Each cutting machine has two of these oxygen needle valves on its gas manifold, so 4,000 are needed a year. Origin: where the level stem axis crosses the body's upright axis; x outwards along the stem.
- Manifold: top face 16 mm below the origin, with a hole 12 mm across and 8 deep that feeds the valve. The joint must be gas-tight and must not turn when a hose is tightened.
- Hose on top: M12 × 1 right-hand swivel nut, with a nose for a 60 degree seat 8 mm across.
- Needle: 60 degree point, closing on the edge of a 2.5 mm hole at x 2.5.
- Bonnet: M12 × 0.75, its shoulder at x 9.5 and its nose reaching in to x 4.1.
- Oxygen at 5 bar; no passage narrower than 1.5 mm. Must be cleanable for oxygen.

Brass is a safe choice with oxygen, cuts cleanly and takes silver solder, so I turn the body from C360 bar. Its foot is a spigot of 11.92, which leaves a thin gap in the 12 mm hole for brazing; a brazed joint cannot unscrew with the hose.

Above it the body swells to 24 mm round the stem's axis, to give the bonnet's thread a wall, and then narrows to the M12 × 1 outlet.

The passages must meet only through the needle's seat. A 3 mm hole comes up from the foot and another down from the outlet, and they stop about 1.9 mm apart. The side chamber opens to the lower one through the 2.5 mm seat. A slanting 2.5 mm hole, drilled through the bonnet's opening at 33 degrees, leads from the chamber to the upper one. So no passage needs a plug, and the narrowest is 2.5. A 16 mm spot face seats the bonnet's shoulder.

CAD program (FreeCAD, mm):

```python
"""Valve body."""

import FreeCAD as App
import Part
from FreeCAD import Vector
from math import cos, radians, sin, tan

X = Vector(1, 0, 0)
Z = Vector(0, 0, 1)
POINT, JIG_POINT = 140, 118  # points of carbide drills, and of twist drills on the drill press


def spun(at, way, points):
    """A solid of revolution along way; the outline is closed on the axis."""
    outline = [(0, points[0][1]), *points]
    if points[-1][0] > 0:
        outline.append((0, points[-1][1]))
    corners = [Vector(d / 2, 0, z) for d, z in outline]
    face = Part.Face(Part.makePolygon(corners + corners[:1]))
    solid = face.revolve(Vector(0, 0, 0), Z, 360)
    solid.Placement = App.Placement(at, App.Rotation(Z, way))
    return solid


def drilled(at, way, d, depth, point=POINT):
    return spun(at, way, [(d, -3), (d, depth), (0, depth + d / 2 / tan(radians(point / 2)))])


def sunk(at, way, d, depth=0, over=3):
    """A counterbore, or with no depth a spot face."""
    return Part.makeCylinder(d / 2, over + depth, at - way * over, way)


def seat(at, way, d=8):
    """The 60 degree seat of a hose connection."""
    return spun(at, way, [(d, -3), (d, 0), (0, round(d / 2 / tan(radians(30)), 2))])


VALVE_Z = 245
MANIFOLD_ZS = (191, 229)
BRAZE_GAP = 0.08
VALVE_SPIGOT = (12, 8)  # valve bodies and inlets are brazed into the manifold
VALVE_FOOT = MANIFOLD_ZS[1] - VALVE_Z
VALVE_TOP = 23
VALVE_FACE = 9.5
VALVE_SEAT = 2.5
VALVE_BOTTOM, SPIGOT_FIT = VALVE_FOOT - VALVE_SPIGOT[1] + 0.5, VALVE_SPIGOT[0] - BRAZE_GAP
# outline as (diameter, z)
VALVE_BODY = [
    (SPIGOT_FIT - 0.8, VALVE_BOTTOM), (SPIGOT_FIT, VALVE_BOTTOM + 0.4), (SPIGOT_FIT, VALVE_FOOT), (16, VALVE_FOOT), (16, -11), (24, -6), (24, 6), (15, 11), (15, 13.5),
    (10.7, 13.5), (10.7, 15.5), (12, 15.5), (12, VALVE_TOP - 0.6), (10.8, VALVE_TOP)]
VALVE_CUTS = [
    drilled(Z * VALVE_BOTTOM, Z, 3, 1 - VALVE_BOTTOM), seat(Z * VALVE_TOP, -Z), drilled(Z * VALVE_TOP, -Z, 3, VALVE_TOP - 4),
    sunk(X * VALVE_FACE, -X, 16, over=4), sunk(X * VALVE_FACE, -X, 11.25, VALVE_FACE - VALVE_SEAT),
    sunk(X * VALVE_FACE, -X, 12, 5.85),  # thread, pitch 0.75
    drilled(X * VALVE_SEAT, -X, 2.5, VALVE_SEAT),
    drilled(Vector(9, 0, 0), Vector(-cos(radians(33)), 0, sin(radians(33))), 2.5, 10.5, JIG_POINT)]

piece = spun(Vector(0, 0, 0), Z, VALVE_BODY)
for cut in VALVE_CUTS:
    piece = piece.cut(cut)

result = piece.removeSplitter()
Part.show(result)
```
